Four times on each aircraft, a lever turns a pushrod's movement into the swing of a thin, hollow plastic control surface, so 240 are needed a year. Taking the surface's hinge axis as datum, the rod's clevis has a 1.5 mm pin, grooved over its whole length to 1.6 mm across the ridges, in a 1.8 mm wide fork and must act 22 mm above the axis and straight over it; the surface has a slot 1.7 mm wide, from 4.9 to 15.1 mm aft and reaching 1.5 mm below the axis, and its skin there lies 3 to 6 mm above the axis. A stalled servo pulls with 32 N while the surface is straight and with 45 N at the elevator's full 45°, in either direction, and play at the pin shows directly as play in the surface.

The load lies in one plane and both interfaces are slots, so a flat profile is enough. It is laser-cut from 1.5 mm 6061 sheet, which leaves 0.3 mm in the clevis and a 0.1 mm bond line on each side of the foot.

The pin must sit over the hinge while the slot begins 5 mm behind it, so the blade leans forward from a foot 10 mm long. At the lowest skin, 32 N × 19 mm bends a section of 10 by 1.5 mm with 24 MPa. With the rudder swung 25° away from the horn, the rod's 35 N also pull along the blade with 15 N, 10 mm off the foot's middle, and make it 31 MPa, still far below what the alloy stands.

A laser-cut hole would be too rough for a bearing. The pin's hole is therefore drilled to 1.55 mm afterwards. That suits a plain pin, but the clevis's grooved one is 0.05 mm too thick across its ridges and would jam. So the linkage's designer is asked to replace it, before the linkage is built, by a plain dowel pin 1.5 mm thick and 5 mm long, pressed into the clevis's two cheeks and locked there with a drop of epoxy on each end, clear of the horn. The horn's hole is drawn for this pin and leaves it 0.05 mm of play. Two 2.2 mm holes in the foot let the glue key through, so it can't be pulled out by peeling alone. The sheet has no hand, and the same piece fits all four surfaces.

The part in CadQuery (millimetres):

```python
"""Horn, lying flat: the hinge axis is Z, X points aft and Y up to the rod."""

import cadquery as cq

HORN_R = 22
HORN_T = 1.5
HORN_FOOT = (5, 15)
LINK_HOLE = 1.55

front, back = HORN_FOOT
horn = (
    cq.Workplane("XY")
    .moveTo(-3, HORN_R)
    .lineTo(front - 3, 8)
    .lineTo(front, 7)
    .lineTo(front, -1.5)
    .lineTo(back, -1.5)
    .lineTo(back, 6)
    .lineTo(2.4, HORN_R + 1.8)
    .threePointArc((0, HORN_R + 3), (-3, HORN_R))
    .close()
    .pushPoints([(0, HORN_R)])
    .circle(LINK_HOLE / 2)
    .pushPoints([(front + 2.8, 1.2), (back - 2.8, 1.2)])
    .circle(1.1)  # the glue keys through these
    .extrude(HORN_T)
)

result = horn
```
